Below a row of service sockets, the round wall of a robot joint has an opening that must be closed before the sockets' cover drops on from above. The opening is 46.4 mm wide with 1.5 mm lower corners, in a wall 81 mm outside and 78 mm inside. Measured from the ledge at its foot, the board's underside is at 2.9 mm and the cover's edge at 4.0 mm; the ledge has a straight inner edge 31 mm from the joint's axis and two M2 threads in a line 34.2 mm from that axis, 4.5 mm either side of the centre line. At −28° a programming plug needs a gap 7 mm wide from 3.2 mm upwards, with 0.75 mm lower corners. The part carries only knocks from plugs, indoors, and 1,500 are made a year.

The sill is a small angle piece: a curved strip that continues the 1.5 mm wall, and a flat foot for the screws. It is milled from 6061, so it can be anodised like a machined shell, and no mould has to be paid for.

The strip is 46.2 mm wide and 3.9 mm high, which leaves 0.1 mm at each side and under the cover. Its lower corners follow the opening's 1.5 mm radius.

The foot is 1.9 mm thick, 1 mm below the board. Countersunk M2 heads lie 0.1 mm under its face, so nothing reaches up towards the board. At −28° a 7 mm wide dip, 0.7 mm deep, makes room for the programming plug.

The model, in FreeCAD:

```python
"""Port sill."""

import math
import FreeCAD as App
import Part
from FreeCAD import Vector

LEAD = 0.3  # lead-in chamfer
CLEAR = {2: 2.2, 2.5: 2.7, 3: 3.2}
SUNK_HEAD = {2: 4.48, 2.5: 5.6}  # ISO 10642
SINK = 0.1  # a countersunk head lies so far under the face
COVER_D = 81
ROOM_D = 78  # inside of the wall and the cover
SKIRT_ROUND = 1.5
SILL_W, SILL_Z, SILL_H = 46.2, 52, 3.9
SILL_X, SILL_T, SILL_SCREW_X, SILL_SCREW_Y = 31.5, 1.9, 34.2, 4.5
VAULT_D = 67.5
PORT_TOP_Z, PROGRAM_FOOT_Z, PROGRAM_TOP_Z = 61.2, 55.2, 60  # the programming window dips into the sill
PORTS = {"program": (-28, 7, 0.75, PROGRAM_TOP_Z), "can": (-10, 9.2, 0.4, PORT_TOP_Z), "serial": (7, 8.2, 0.4, PORT_TOP_Z), "usb": (24, 9.6, 0.75, PORT_TOP_Z)}  # angle, width, corner, top


SILL_AT = [(SILL_SCREW_X, side * SILL_SCREW_Y) for side in (-1, 1)]


def broken(rows):
    """Corners (diameter, z) of a turned outline; a third number chamfers that corner."""
    out = []
    for k, (d, z, *edge) in enumerate(rows):
        if not edge:
            out.append((d, z))
            continue
        for other in (rows[k - 1], rows[(k + 1) % len(rows)]):
            share = edge[0] / math.hypot((other[0] - d) / 2, other[1] - z)
            out.append((d + (other[0] - d) * share, z + (other[1] - z) * share))
    return out


def half_section(rows, base=0):
    """The section to revolve, with the level base at the piece's origin."""
    # on the -x side, which keeps the seam out of the sill
    points = [Vector(-d / 2, 0, z - base) for d, z in broken(rows)]
    return Part.Face(Part.makePolygon(points + points[:1]))


def sunk_holes(places, size, z, way):
    """Countersunk holes for ISO 10642 screws in the face at z, which looks up (way 1) or down (-1)."""
    head = SUNK_HEAD[size] / 2 + SINK
    inward = Vector(0, 0, -way)
    holes = []
    for x, y in places:
        holes.append(Part.makeCylinder(CLEAR[size] / 2, 2 * SILL_H, Vector(x, y, z), inward))
        holes.append(Part.makeCone(head, 0, head, Vector(x, y, z), inward))
    return holes


def skirt_gap(width, z0, z1, x, depth):
    """The sill's outline, seen from the side, with round lower corners like the opening's."""
    gap = Part.makeBox(depth, width, z1 - z0, Vector(x, -width / 2, z0))
    lower = [
        e for e in gap.Edges
        if abs(e.CenterOfMass.z - z0) < 1e-4 and abs(abs(e.CenterOfMass.y) - width / 2) < 1e-4
    ]
    return gap.makeFillet(SKIRT_ROUND, lower)


def port_window(angle, width, height, corner, z, depth):
    """Looks outward through the wall."""
    window = Part.makeBox(depth, width, height, Vector(VAULT_D / 2, -width / 2, z))
    middle = VAULT_D / 2 + depth / 2
    along = [
        e for e in window.Edges
        if abs(e.CenterOfMass.x - middle) < 1e-4
    ]
    window = window.makeFillet(corner, along)
    return window.rotated(Vector(0, 0, 0), Vector(0, 0, 1), angle)


section = half_section([(0, 0), (COVER_D, 0), (COVER_D, SILL_H, LEAD), (ROOM_D, SILL_H), (ROOM_D, SILL_T), (0, SILL_T)])
sill = section.revolve(Vector(0, 0, 0), Vector(0, 0, 1), 360)
sill = sill.common(skirt_gap(SILL_W, 0, SILL_H, SILL_X, COVER_D / 2))
angle, width, corner, _ = PORTS["program"]
sill = sill.cut(port_window(angle, width, SILL_H, corner, PROGRAM_FOOT_Z - SILL_Z, COVER_D / 4))
for hole in sunk_holes(SILL_AT, 2, SILL_T, 1):
    sill = sill.cut(hole)

result = sill.removeSplitter()
Part.show(result)
```
